Opposite its handles, a hanging tool carries two equal weights on a level M12 threaded rod. They take part of the handles' tilt off the tool's trim screw. A fitter shifts them along the rod and locks them between two nuts.

Measured from the rod's axis there is room for 180 mm across, and 70 mm of rod is free for the pair. Together they should weigh 1.7 to 2.1 kg; more would only eat into the payload. One can be left off when lighter handles are fitted.

Hands and sleeves brush past them, and the air is damp. They carry no load but their own weight. Two to a tool, 300 a year.

Each weight should come to about 1 kg. There is room for a large disc, so I take aluminium: a steel one of that mass would be smaller, but it would need plating in damp air, and this one is left bare.

A disc 150 mm across and 20 thick in 6061 weighs 0.95 kg, so the pair makes 1.9. Side by side they take 40 mm of the rod and leave 30 for the nuts and for shifting.

The outside is the bar's own surface. The lathe only faces the disc, drills it and breaks both edges with 2 mm chamfers, so that sleeves don't catch. The hole is 12.5 mm: the disc slides over the M12 thread without being screwed along it, and the nuts hold it by its flat faces.

The model, in CadQuery:

```python
"""Counterweight."""

import cadquery as cq

PIVOT_HOLE = 12.5
WEIGHT_D = 150
WEIGHT_T = 20

result = (
    cq.Workplane("XY")
    .circle(WEIGHT_D / 2)
    .extrude(WEIGHT_T)
    .edges("%CIRCLE")
    .chamfer(2)
    .faces(">Z")
    .workplane(origin=(0, 0, WEIGHT_T))
    .hole(PIVOT_HOLE)
)
```
